We ship a 54 g linear guide carriage without its steel rail. Design the piece it travels on, which must keep its balls in and let the user slide it straight onto the rail by hand.

Sizes are from the rail's middle and foot:
- The steel rail is 12 wide and 8 high, with 0.5 mm top chamfers. Your piece is butted against its end.
- Two rows of 2.381 mm balls are centred 6.25 out and 5.5 up.
- Along each row runs a 0.4 mm wire, centred 4.78 out and 5.5 up. Rubber tongues 0.8 wide reach in to 4.6 at the same height.
- The carriage's channel is 12.4 wide, with its roof at 8.5. In the end caps the roof comes down to 8.3.
- Two rubber lips, 43.7 mm apart along the travel, are 0.08 mm tight on a 12 × 8 outline. The carriage is 43.8 mm long over its seals.

The carriage must not slide off under its own weight or in normal shipping. We need 200,000 a year.

The piece has to pass for the rail, so it copies the 12 × 8 outline. It carries no working load, so injection-moulded polypropylene will do.

Each side has a round groove 2.5 mm wide, which leaves about 0.06 mm around the balls. At its bottom a slot 1 mm wide, to 4.5 mm from the middle, clears wire and tongue. These undercuts need a slide on each side of the mould.

A solid bar would sink and warp. Four cells cored from below leave outer walls of about 1.5 mm and ribs of 1 mm. The cells narrow higher up, where the grooves cut in.

The lips alone grip lightly. A rib 0.15 mm high along the top raises their bend from 0.08 to 0.23 mm. It is 44.4 mm long, so both lips rest on it, and its 30° ramps let them ride up. The grip is to be tested.

At 54.8 mm long, the piece shows 5.5 mm beyond each seal for butting and holding. Chamfers of 0.5 mm lead the carriage on. The gate leaves a stub 0.4 mm proud of one end, so the other end goes against the rail.

The model, in FreeCAD:

```python
"""Keeper rail."""

from math import radians, sqrt, tan

import FreeCAD as App
import Part
from FreeCAD import Vector

RAIL_W, RAIL_H, RAIL_CHAMFER = 12, 8, 0.5
SLOT_W, SLOT_DEPTH = 1, 1.5  # room for the wire at the bottom of each groove
SLOT_FLOOR = RAIL_W / 2 - SLOT_DEPTH
KEEPER_L, KEEPER_HEEL, KEEPER_LEAD, KEEPER_GROOVE_D = 54.8, 0.9, 0.5, 2.5
KEEPER_WALL, KEEPER_RIB, KEEPER_CELLS = 1.5, 1, 4  # cored from below
GRIP_W, GRIP_L, GRIP_H, GRIP_RAMP = 6, 44.4, 0.15, 30  # a low rib from lip to lip holds the carriage in shipping
STUB_W, STUB_T, STUB_H = 2.4, 0.8, 0.4  # gate stub on one end
BALL_X, BALL_Y = 6.25, 5.5  # centres of the loaded rows, in the rail's grooves
DRAFT = 0.6
RACES = [(side * BALL_X, BALL_Y) for side in (-1, 1)]


def rail_outline(play, heel=RAIL_CHAMFER):
    """The rail without its grooves, grown by the play."""
    x, low, high = RAIL_W / 2 + play, -play, RAIL_H + play
    lead = RAIL_CHAMFER + play * (2 - sqrt(2))
    points = [
        (heel - x, low), (x - heel, low), (x, low + heel), (x, high - lead),
        (x - lead, high), (lead - x, high), (-x, high - lead), (-x, low + heel),
    ]
    return Part.Face(Part.makePolygon([Vector(*p, 0) for p in points + points[:1]]))


def grooves(d):
    """A round notch along each loaded row."""
    return [Part.makeCylinder(d / 2, 2 * KEEPER_L, Vector(x, y, -KEEPER_L)) for x, y in RACES]


def slots(width, floor):
    """A square-ended notch on each loaded row, whose floor lies so far from the rail's middle."""
    reach = BALL_X - floor
    return [
        Part.makeBox(2 * reach, width, 2 * KEEPER_L, Vector(x - reach, y - width / 2, -KEEPER_L))
        for x, y in RACES
    ]


def rounded_rectangle(length, width, r, y, z):
    """A level wire at height y, its length along Z and centred on z."""
    ax, az = Vector(1, 0, 0), Vector(0, 0, 1)
    arcs = []
    for u, v in ((ax, az), (az, -ax), (-ax, -az), (-az, ax)):
        out = u + v
        c = Vector(out.x * (width / 2 - r), y, z + out.z * (length / 2 - r))
        arcs.append(Part.Arc(c + u * r, c + out * (r / sqrt(2)), c + v * r))
    edges = []
    for arc, following in zip(arcs, arcs[1:] + arcs[:1]):
        edges.append(arc.toShape())
        edges.append(Part.LineSegment(arc.EndPoint, following.StartPoint).toShape())
    return Part.Wire(edges)


def rectangle(length, width, y):
    """A level wire at height y, its length along Z."""
    x, z = width / 2, length / 2
    return Part.makePolygon(
        [Vector(x, y, -z), Vector(x, y, z), Vector(-x, y, z), Vector(-x, y, -z), Vector(x, y, -z)]
    )


top = KEEPER_L / 2
bottom = top - RAIL_H * tan(radians(DRAFT))
side = [(0, -bottom), (RAIL_H, -top), (RAIL_H, top), (0, bottom), (0, -bottom)]
keeper = Part.Face(Part.makePolygon([Vector(-RAIL_W / 2, y, z) for y, z in side]))
keeper = keeper.extrude(Vector(RAIL_W, 0, 0))
ends = [e for e in keeper.Edges if abs(e.CenterOfMass.z) > KEEPER_L / 4]
keeper = keeper.makeChamfer(KEEPER_LEAD, ends)

rail = rail_outline(0, KEEPER_HEEL).extrude(Vector(0, 0, 2 * KEEPER_L))
rail.translate(Vector(0, 0, -KEEPER_L))
rail = rail.cut(grooves(KEEPER_GROOVE_D) + slots(SLOT_W, SLOT_FLOOR))
keeper = keeper.common(rail)

cell_pitch = (KEEPER_L - 2 * KEEPER_WALL + KEEPER_RIB) / KEEPER_CELLS
for width, roof in ((RAIL_W - 2 * SLOT_DEPTH, RAIL_H), (RAIL_W, BALL_Y - SLOT_W)):  # cells narrow between the grooves
    cell_l, cell_w, cell_h = cell_pitch - KEEPER_RIB, width - 2 * KEEPER_WALL, roof - KEEPER_WALL
    inset = cell_h * tan(radians(DRAFT))
    cells = []
    for i in range(KEEPER_CELLS):
        z = (i - (KEEPER_CELLS - 1) / 2) * cell_pitch
        mouth = rounded_rectangle(cell_l, cell_w, KEEPER_WALL / 2, 0, z)
        end = rounded_rectangle(cell_l - 2 * inset, cell_w - 2 * inset, KEEPER_WALL / 2 - inset, cell_h, z)
        cells.append(Part.makeLoft([mouth, end], True, True))
    keeper = keeper.cut(cells).removeSplitter()

ramp = GRIP_H / tan(radians(GRIP_RAMP))
grip = Part.makeLoft(
    [
        rectangle(GRIP_L, GRIP_W, RAIL_H),
        rectangle(GRIP_L - 2 * ramp, GRIP_W - 2 * ramp, RAIL_H + GRIP_H),
    ],
    True,
    True,
)

centre = Vector(0, RAIL_H - KEEPER_LEAD, KEEPER_L / 2)
ellipse = Part.Ellipse(centre + Vector(STUB_W / 2, 0, 0), centre + Vector(0, 0, STUB_H), centre)
stub = Part.Face(Part.Wire(ellipse.toShape())).extrude(Vector(0, -STUB_T, 0))

result = keeper.fuse(grip).fuse(stub).removeSplitter()
Part.show(result)
```
